A drone's bent leg carries crossbars and a lamp on two-part clamps. The bends stop anything from sliding on along the tube, so both parts go on from the side. The outer part is settled; I need the one that closes it.

Origin on the axis of the 25 mm tube, x toward the clamp's ear. The outer part wraps the tube anticlockwise from the ear round to 240°. Its ear is a flat plate whose underside lies 12 mm above the x axis and which reaches to x = 33. It has an M4 hole at x = 24, in the middle of the part's 30 mm length, and an M3 hole at x = 22, the latter 9 mm further along the tube. At 240° it ends in a lip, 14 to 19 mm from the axis, 3.7 mm thick and 4.2 mm at its outer edge.

The clamp must hold its place on the tube before bar or lamp is fitted. The load is small, about 10 N at 3 g. Outdoors, with spray. Six an aircraft, so 6,000 a year.

With a ready lip on the far side, this part needs screws only at the ear. It hooks behind the lip with a claw, swings shut through 30°, and is then drawn up.

The band covers about 160° of the tube, from the lip up to the ear, with a 3.5 mm wall, and is 30 mm long. Its ear is 4 mm thick and stops 1 mm short of the other ear. Without that gap the ears would meet before the tube is gripped.

Both holes go through the ear. The M3 clamps the pair on the leg by itself, so the place is kept while bar or lamp is fitted. The M4 then holds the load and adds to the grip.

I mould it in glass-filled nylon, since the claw must stay stiff under the screws' pull. The tool parts at the middle of its length, with draft both ways, and the holes are drilled afterwards.

The part in build123d (millimetres):

```python
"""Tee strap."""

import math
from build123d import *

LEG_D = 25
TEE_L, TEE_WALL, TEE_EAR, TEE_GAP, TEE_SCREW, TEE_END, TEE_NOSE = 30, 3.5, 4, 1, 24, 33, 11
TEE_CLAMP, TEE_SINK = (22, 9), 7.2  # x and z of the screw that clamps each pair on its leg before bar or lamp goes on, and its countersink
PITCH = {3: 0.5, 4: 0.7, 5: 0.8, 6: 1.0, 8: 1.25}
CLEAR = {3: 3.4, 4: 4.5, 5: 5.5, 6: 6.6, 8: 8.5}
Y = Vector(0, 1, 0)
Z = Vector(0, 0, 1)
UP = (Align.CENTER, Align.CENTER, Align.MIN)
SIDES = (1, -1)


def tan(angle):
    return math.tan(math.radians(angle))


def toward(at, along):
    """A frame at a point, with z along a direction."""
    return Plane(origin=at, z_dir=along).location


def anticlockwise(outline):
    area = sum(a[0] * b[1] - a[1] * b[0] for a, b in zip(outline, [*outline[1:], outline[0]]))
    return outline if area > 0 else outline[::-1]


def hole(at, along, d, depth, tap=False, ream=False, sink=0, run_on=3):
    return dict(at=Vector(at), along=Vector(along).normalized(), d=d, depth=depth, tap=tap, ream=ream, sink=sink, run_on=run_on)


def rod(at, along, d, length, mode=Mode.ADD, draft=0):
    """A round boss or bore from a point along a direction; draft narrows it on its way."""
    with Locations(toward(at, along)):
        if draft:
            Cone(d / 2, d / 2 - length * tan(draft), length, align=UP, mode=mode)
        else:
            Cylinder(d / 2, length, align=UP, mode=mode)


def drill(holes):
    """Drilled holes with the drill's point; a tapped one runs on some pitches at its core size."""
    drills = []
    for h in holes:
        core, full = (h["d"] - PITCH[h["d"]], h["depth"] + h["run_on"] * PITCH[h["d"]]) if h["tap"] else (h["d"], h["depth"])
        mouth = [(h["sink"] / 2, -1), (h["sink"] / 2, 0), (h["d"] / 2, (h["sink"] - h["d"]) / 2)] if h["sink"] else [(h["d"] / 2, -1)]
        thread = [(h["d"] / 2, h["depth"]), (core / 2, h["depth"])] if h["tap"] else []
        drills.append(toward(h["at"], h["along"]) * turned([(0, -1), *mouth, *thread, (core / 2, full), (0, full + 0.3 * core)]))
    add(drills, mode=Mode.SUBTRACT)


def turned(profile):
    """A body of revolution about z from (r, z) points."""
    with BuildPart() as p:
        with BuildSketch(Plane.XZ):
            Polygon(*profile, align=None)
        revolve(axis=Axis.Z)
    return p.part


def slab(plane, outline, start, end, taper=0):
    """An outline on a plane, extruded between two levels along the plane's normal."""
    with BuildPart() as p:
        with BuildSketch(plane.offset(start)):
            Polygon(*anticlockwise(outline), align=None)
        extrude(amount=end - start, taper=taper)
    return p.part


TEE_R, TEE_DRAFT = LEG_D / 2 + TEE_WALL, 0.8
TEE_GRIP = 2 * TEE_EAR + TEE_GAP


def tee_holes(ear_y):
    """The M3 screw's head is sunk into the outer part; here its hole is plain."""
    top = ear_y + TEE_EAR
    return [hole((TEE_SCREW, top, 0), -Y, CLEAR[4], TEE_EAR + 1), hole((TEE_CLAMP[0], top, TEE_CLAMP[1]), -Y, CLEAR[3], TEE_EAR + 1, sink=TEE_SINK if top == TEE_R else 0)]


TEE_HOOK = Plane(Rot(0, 0, 240))
HOOK_PIVOT = (16.4, -4.2)
STRAP_HEEL = 9
STRAP_CLAW = ((14, 0.5), (19.3, 0.5), (19.3, -4.8), HOOK_PIVOT, (16.4, -7), (20.5, -8.2), (22.8, -5.7), (22.8, 2), (20.5, 4.2), (13, 7))
drilled = True
side = 1
ear_y = TEE_R - TEE_GRIP
heel = STRAP_HEEL
hook = STRAP_CLAW
drilled = drilled

top = ear_y + TEE_EAR
slit = [(0, 0), (TEE_END, 0), (TEE_END, ear_y), (0, ear_y)] if side < 0 else [(0, 0), (heel, 0), (heel, top), (TEE_END, top), (TEE_END, TEE_END), (0, TEE_END)]
with BuildPart() as p:
    for s in SIDES:
        rod((0, 0, 0), Z * s, 2 * TEE_R, TEE_L / 2, draft=TEE_DRAFT)
    for s in SIDES:
        add(slab(TEE_HOOK, [(-20, side * 0.5), (20, side * 0.5), (20, -side * 20), (-20, -side * 20)], 0, s * TEE_L, -TEE_DRAFT), mode=Mode.SUBTRACT)
        add(slab(Plane.XY, slit, 0, s * TEE_L, -TEE_DRAFT), mode=Mode.SUBTRACT)
    for s in SIDES:
        add(slab(Plane.XY, [(heel, ear_y), (TEE_END, ear_y), (TEE_END, top), (heel, top)], 0, s * TEE_L / 2, TEE_DRAFT))
        add(slab(TEE_HOOK, hook, 0, s * TEE_L / 2, TEE_DRAFT))
    with BuildSketch(Plane.XZ):
        with Locations((TEE_END, 0)):
            RectangleRounded(3 * TEE_END, TEE_L, TEE_NOSE, align=(Align.MAX, Align.CENTER))
    extrude(amount=2 * TEE_R, both=True, mode=Mode.INTERSECT)
    for s in SIDES:
        rod((0, 0, 0), Z * s, LEG_D, TEE_L, Mode.SUBTRACT, -TEE_DRAFT)
    if drilled:
        drill(tee_holes(ear_y))

result = p.part
```
